- Closes the back and both sides of a tall electronics rack, and lets its cooling air out near the top.
- Datum: rack's bottom edge y = 0; z = 0 at the cabinet's rear face, the rack's front face at z = 134.
- Rack: 256 mm wide over its side flanges; lid underside at y = 1,215.5; foot 255 mm wide, reaching to z = 1.3.
- M4 threads in both flanges at y = 60, 425, 790 and 1,155, z = 121.
- Air: about 95 m³/h from a fan at the bottom, past ballasts that reach y = 982. The space behind is open up to y = 1,211.
- The closed cabinet, screw heads included, is lowered through an opening of 266 × 137 mm.
- It carries only its own weight but must be earthed.
- One per machine, 100 a year.

Three sides and no load call for a plain U, so I laser-cut 0.8 mm 5052-H32 and bend it twice. Over the rack it measures 257.6 mm, and with button-head screws about 262 mm, which still passes the 266 mm opening. It is 1,215 mm tall, 0.5 mm short of the lid. The legs are 130 mm long and stop 4 mm short of the rack's front face.

The air has to pass all the ballasts before it leaves. I put 48 upright slots, each 60 × 5 mm, in two rows centred at y = 1,090 and 1,160. Together they open about 141 cm², so 95 m³/h leaves at roughly 1.9 m/s. Between slots 5 mm of sheet remains.

Eight 5 mm holes match the rack's M4 threads and give 0.5 mm all round for the scatter of the bends. The screws also earth the cover.

The model, in CadQuery:

```python
"""Rack cover. Its back is z = 0, and y runs up as in the rack."""

import cadquery as cq

HEIGHT = 1400
BASE_TOP = 60
TOP_T = 12
TOP_Z = HEIGHT - TOP_T
HOUSING_H = 107
CARRIER_TOP = TOP_Z - HOUSING_H
RACK_W = 256
RACK_T = 1.5
RACK_GAP = 5.5  # over the base, closed by the gasket
RACK_Z = BASE_TOP + RACK_GAP
RACK_H = CARRIER_TOP + RACK_T - RACK_Z
CABINET_D = 134
COVER_T = 0.8
COVER_R = 1
COVER_PLAY = 0.5
COVER_H = RACK_H - RACK_T - COVER_PLAY
COVER_LEG = 130
COVER_HOLE = 5
COVER_SCREW_Z = 13
COVER_SCREWS = [60 + 365 * k for k in range(4)]
OUTLET_W = 5
OUTLET_L = 60
OUTLET_STEP = 10
OUTLET_COUNT = 24
OUTLET_YS = [1090, 1160]
OUTLETS = [((k - (OUTLET_COUNT - 1) / 2) * OUTLET_STEP, y) for y in OUTLET_YS for k in range(OUTLET_COUNT)]

inside = (
    cq.Workplane("XY", origin=(0, 0, COVER_T))
    .box(RACK_W, COVER_H, COVER_LEG, centered=(True, False, False))
    .edges("|Y and <Z")
    .fillet(COVER_R)
)
outlets = cq.Workplane("XY").pushPoints(OUTLETS).slot2D(OUTLET_L, OUTLET_W, 90).extrude(COVER_T)
screw_holes = (
    cq.Workplane("YZ")
    .pushPoints([(y, CABINET_D - COVER_SCREW_Z) for y in COVER_SCREWS])
    .circle(COVER_HOLE / 2)
    .extrude(RACK_W, both=True)
)

cover = (
    cq.Workplane("XY")
    .box(RACK_W + 2 * COVER_T, COVER_H, COVER_LEG, centered=(True, False, False))
    .edges("|Y and <Z")
    .fillet(COVER_R + COVER_T)
    .cut(inside)
    .cut(outlets)
    .cut(screw_holes)
)

result = cover
```
